On a folding drone propeller, two blades swing freely on pivots 5 mm either side of the shaft. This part forms both pivots and keeps the blades on. z = 0 is the top of the motor bell.

Each blade's eye is 3.25 high and 6.8 across. Its bore is 4.65 at the foot and 4.71 at the top. The blades rise as they leave the eye, so stay within 4 mm of each pivot axis beyond it. The shaft, 2 mm in diameter, stands up to z = 4.4 in the middle. The bell has two M1.6 threads, 2.4 deep, on the pivot axes; the screws are 6 long with heads 2.8 x 0.8.

At 13,000 rpm each blade pulls outward with about 50 N. Lift is 1.2 N for the pair. Owners take it off to change blades. 400,000 a year, for dry outdoor use.

One polycarbonate moulding does both jobs: two sleeves for the eyes to turn on, joined by a strap over them. Polycarbonate is tough enough for knocks on a propeller.

The sleeves are 4.4 mm in diameter at the top and taper with the eyes' bores, so play stays at 0.16 mm a side all the way down. They are 3.5 mm tall against eyes of 3.25. The screws therefore clamp the sleeves on the bell, and the blades keep 0.25 mm to move. A blade's 50 N on 4.4 x 3.25 mm is 3.5 MPa.

The strap is 1.1 mm thick and 6.8 wide, with rounded ends that reach 3.4 mm past each pivot, clear of the rising blades. Beside the 2.1 mm shaft hole about 4.2 mm² is left. A blade's whole pull would stretch it with 12 MPa. But the strap can't hold the blades alone: the pull acts at the eye's mid-height, 2.4 mm below the strap's middle, and these 120 N mm would bend it with some 160 MPa more, where polycarbonate yields at about 60. The screws must take the pull. Rooted in the bell and tied together at their heads by the strap, each bends with about 40 N mm, or 250 MPa at the thread's core, which steel of class 4.8 bears. So the propeller must never turn with a screw loose or missing.

The screw heads sink 0.8 mm, flush with the top. That leaves 2.2 mm of screw in the bell's thread.

The model, in CadQuery:

```python
"""Hub strap."""

import math
import cadquery as cq

SIDES = (1, -1)  # the pivots at +x and -x
SHAFT_D = 2
M16_CLEAR = 1.8
M16_HEAD = (2.8, 0.8)
BLADE_SCREW_L = 6
BLADE_THREAD = 2.2
HUB_R, SLEEVE_D, SLEEVE_H, STRAP_W, STRAP_T = 5, 4.4, 3.5, 6.8, 1.1


def tan(degrees):
    return math.tan(math.radians(degrees))


def both(half):
    """A whole plan from its half with y from 0 up."""
    return [*half, *((x, -y) for x, y in half[::-1] if y)]


def blade_screw_z():
    return BLADE_SCREW_L - BLADE_THREAD


def make_hub_strap():
    half, end = STRAP_W / 2, HUB_R + STRAP_W / 2
    top = SLEEVE_H + STRAP_T
    pivots = [(k * HUB_R, 0) for k in SIDES]
    waisted = [(end, half), (HUB_R - 1.6, half), (0, half - 0.5), (-HUB_R + 1.6, half), (-end, half)]

    strap = (
        cq.Workplane("XY", origin=(0, 0, SLEEVE_H))
        .polyline(both(waisted))
        .close()
        .extrude(STRAP_T)
    )
    # the rounded corners: waist, shoulders, ends
    for x, r in ((0, 6), (HUB_R - 1.6, 4), (end, half - 0.4)):
        corners = [e for e in strap.edges("|Z").vals() if abs(abs(e.Center().x) - x) < 0.01]
        strap = strap.newObject(corners).fillet(r)
    strap = strap.faces(">Z").edges().chamfer(0.2)

    # sleeves, which narrow toward z = 0
    for x, y in pivots:
        strap = strap.union(
            cq.Workplane(
                obj=cq.Solid.makeCone(
                    SLEEVE_D / 2 - SLEEVE_H * tan(0.55), SLEEVE_D / 2, SLEEVE_H, cq.Vector(x, y, 0)
                )
            )
        )

    # shaft hole
    strap = strap.cut(
        cq.Workplane("XY", origin=(0, 0, SLEEVE_H)).circle((SHAFT_D + 0.1) / 2).extrude(STRAP_T + 1)
    )

    # screw holes, with room for the heads
    for x, y in pivots:
        clear = cq.Solid.makeCone(M16_CLEAR / 2, M16_CLEAR / 2 + top * tan(0.55), top, cq.Vector(x, y, 0))
        strap = strap.cut(cq.Workplane(obj=clear))
    heads = (
        cq.Workplane("XY", origin=(0, 0, blade_screw_z()))
        .pushPoints(pivots)
        .circle((M16_HEAD[0] + 0.15) / 2)
        .extrude(top + 1 - blade_screw_z())
    )
    return strap.cut(heads)


result = make_hub_strap()
```
